The safety scanner of a driverless truck needs a bracket that keeps its aim. Sizes in mm: forward from the scanner's rear face, up from the pad that the bracket stands on.
- Scanner: 1.2 kg, 102 wide, 106 deep, 152 high, with its underside 9 above the pad.
- M6 threads in both its flanks: 62 forward, 28 up; and 16 forward, 79 up.
- A clamp on each flank must stay free: 40 to 68 forward, 65 to 85 up.
- Its view must stay open to 15° behind straight sideways. The window's centre is 61 forward.
- Lead: leaves the rear in the middle, 61 up, with a plug that needs an 18 hole.
- Pad: 60 wide, from 3 to 86 forward, with M6 screws on the centre line 19 and 69 forward.
- 150 a year.

Aim is what counts, so the scanner is held at both flanks, by two screws each, and not from below. A back with two wings and a foot does that in one sheet, laser-cut and bent. The wings stand 102 mm apart inside, flush with the scanner.

The weight is small. I choose 3 mm DC01 for stiffness against knocks, and because it takes tight bends. The foot with its M6 button heads is 6.3 mm high, and fits in the 9 mm under the scanner.

The free clamps shape the wings. Low down they run forward past the front screws, but only up to 48 mm. Higher up they stop 38 mm forward, 2 mm short of the clamps. That also leaves the view open to about 23° behind straight sideways. The back has the 18 mm hole for the plug, and all screw holes are 6.6 mm, which allows a little adjustment.

The model, in CadQuery:

```python
"""Scanner cradle. Forward is -y, and the scanner's rear face lies at y = -629; the part stands on the pad at z = 0.
DECK_Z, CRADLE_Z, CRADLE_TOP, SCANNER_CABLE_Z and the heights in SCANNER_SCREWS count from the floor, 349 below the pad's top."""

import cadquery as cq

CLEAR = {3: 3.4, 4: 4.5, 5: 5.5, 6: 6.6, 8: 9, 10: 11, 12: 13.5, 16: 17.5}
DECK_Z = 324
DECK_T = 20
DECK_TOP = DECK_Z + DECK_T
SCANNER_CABLE_Z = 410
SCANNER_CABLE_HOLE = 18
SCANNER = (102, 106, 152)
CRADLE_T, CRADLE_BACK, CRADLE_FRONT, CRADLE_TOP, CRADLE_SCREWS = 3, -625, -715, 502, (-698, -648)
CRADLE_FOOT, CRADLE_WING_Z, CRADLE_WING = 90, 12, 42
PAD_T = 5
CRADLE_Z = DECK_TOP + PAD_T
SCANNER_SCREWS = ((-691, 377), (-645, 428))  # y, z


def outline(corners, work, length):
    """A polygon, extruded by length; a third figure rounds that corner."""
    body = work.polyline([c[:2] for c in corners]).close().extrude(length)
    for u, v, r in (c for c in corners if len(c) > 2):
        middle = work.plane.toWorldCoords((u, v, length / 2)).toTuple()
        body = body.edges(cq.selectors.NearestToPointSelector(middle)).fillet(r)
    return body


def make_scanner_cradle():
    t, inner, top = CRADLE_T, SCANNER[0] / 2, CRADLE_TOP - CRADLE_Z
    outer, inside = inner + t, CRADLE_BACK - t
    wing = CRADLE_BACK - CRADLE_WING

    cradle = outline(
        [
            (-outer, CRADLE_FRONT), (-outer, CRADLE_BACK, 2 * t), (outer, CRADLE_BACK, 2 * t), (outer, CRADLE_FRONT),
            (inner, CRADLE_FRONT), (inner, inside, t), (-inner, inside, t), (-inner, CRADLE_FRONT),
        ],
        cq.Workplane("XY"),
        top,
    )
    side = outline(
        [
            (CRADLE_BACK + 5, CRADLE_WING_Z), (CRADLE_BACK + 5, top), (wing, top, 4),
            (wing, 48, 10), (CRADLE_FRONT + 1, 44, 10), (CRADLE_FRONT + 1, CRADLE_WING_Z, 4),
        ],
        cq.Workplane("YZ", origin=(-2 * outer, 0, 0)),
        4 * outer,
    )
    foot = outline(
        [
            (inside, CRADLE_WING_Z), (CRADLE_BACK, CRADLE_WING_Z), (CRADLE_BACK, 0, 2 * t),
            (CRADLE_FRONT, 0), (CRADLE_FRONT, t), (inside, t, t),
        ],
        cq.Workplane("YZ", origin=(-CRADLE_FOOT / 2, 0, 0)),
        CRADLE_FOOT,
    )

    foot_holes = (
        cq.Workplane("XY")
        .pushPoints([(0, y) for y in CRADLE_SCREWS])
        .circle(CLEAR[6] / 2)
        .extrude(2 * t, both=True)
    )
    side_holes = (
        cq.Workplane("YZ")
        .pushPoints([(y, z - CRADLE_Z) for y, z in SCANNER_SCREWS])
        .circle(CLEAR[6] / 2)
        .extrude(2 * outer, both=True)
    )
    cable_hole = (
        cq.Workplane("XZ", origin=(0, CRADLE_BACK, SCANNER_CABLE_Z - CRADLE_Z))
        .circle(SCANNER_CABLE_HOLE / 2)
        .extrude(2 * t, both=True)
    )
    return cradle.intersect(side).union(foot).cut(foot_holes).cut(side_holes).cut(cable_hole)


result = make_scanner_cradle()
```
